A manipulator's forearm turns in a barrel on two ball bearings. This part fills the place between them. Lengths count down from the upper bearing's lower face.

- Bearings: 30 x 42 x 7 mm. Their facing sides are to stand 16 mm apart, held by the outer rings alone.
- Barrel bore: 42 mm. It has a hole for an M3 screw at each side, at 12 mm.
- The 30 mm spindle inside carries stop pins that reach to 18 mm radius.
- Two 1.2 mm ropes leave the spindle toward the front, 14 mm to each side of its axis, at 3.5 and 6 mm.
- At the back, two 2.5 mm pins in the barrel, at 9.5 and 13 mm, must also be supported here. They lie from 15.5 to 23.5 mm radius, where the barrel ends. They stop the spindle at 3 N m.

Yearly need: 160.

It is a short sleeve, turned from 7075-T6 tube and anodised. The length is 16 mm, the set distance. The outside is 41.96 mm, which slides into the barrel.

The bore of 36.6 mm settles the wall. It leaves 0.3 mm round the spindle's pins, and the 2.7 mm wall bears on the outer rings only.

One slot in front, 36 mm wide and 6 mm high, passes both ropes. It runs from 2 to 8 mm below the upper end, so a closed ring remains to press on the bearing.

The sides have M3 threads for the barrel's screws. At the back are two 2.5 mm holes, reamed together with the barrel's so that each pin sits in both. The spindle's pins meet them at their inner ends, at about 15.7 mm radius, where 3 N m puts 96 N on each pin. Sleeve and barrel hold a pin over 5.2 mm, and the load lies 5.2 mm inward of the middle of that, so the pin also tilts. It presses hardest at this sleeve's bore: 96/(2.5 x 5.2) + 6 x 96 x 5.2/(2.5 x 5.2 x 5.2) = 52 MPa, but 7075-T6 stands far more.

CAD program (CadQuery, mm):

```python
"""Azimuth spacer. z is up, with the upper bearing's lower face at z = -92; the front is +y."""

import cadquery as cq

AZIMUTH_BEARINGS = (-92, -115)
AZIMUTH_STOPS = (-101.5, -105)
SPACER_SCREW = -104
ROPE_WINDOW = (6, -97, 18, 6)


def rope_window():
    floor, z, half, wide = ROPE_WINDOW
    return (
        cq.Workplane("XZ", origin=(0, 30, 0))
        .center(0, z)
        .slot2D(2 * half, wide)
        .extrude(30 - floor)
    )


top, bottom = AZIMUTH_BEARINGS[0], AZIMUTH_BEARINGS[1] + 7

spacer = (
    cq.Workplane("XY", origin=(0, 0, bottom))
    .circle(20.98)
    .circle(18.3)
    .extrude(top - bottom)
    .edges(cq.selectors.RadiusNthSelector(0))
    .chamfer(0.6)
    .edges(cq.selectors.RadiusNthSelector(-1))
    .chamfer(0.3)
)

screws = cq.Workplane("YZ").center(0, SPACER_SCREW).circle(3 / 2).extrude(21, both=True)
stops = (
    cq.Workplane("XZ")
    .pushPoints([(0, z) for z in AZIMUTH_STOPS])
    .circle(2.5 / 2)
    .extrude(21)
)

result = spacer.cut(rope_window()).cut(screws).cut(stops)
```
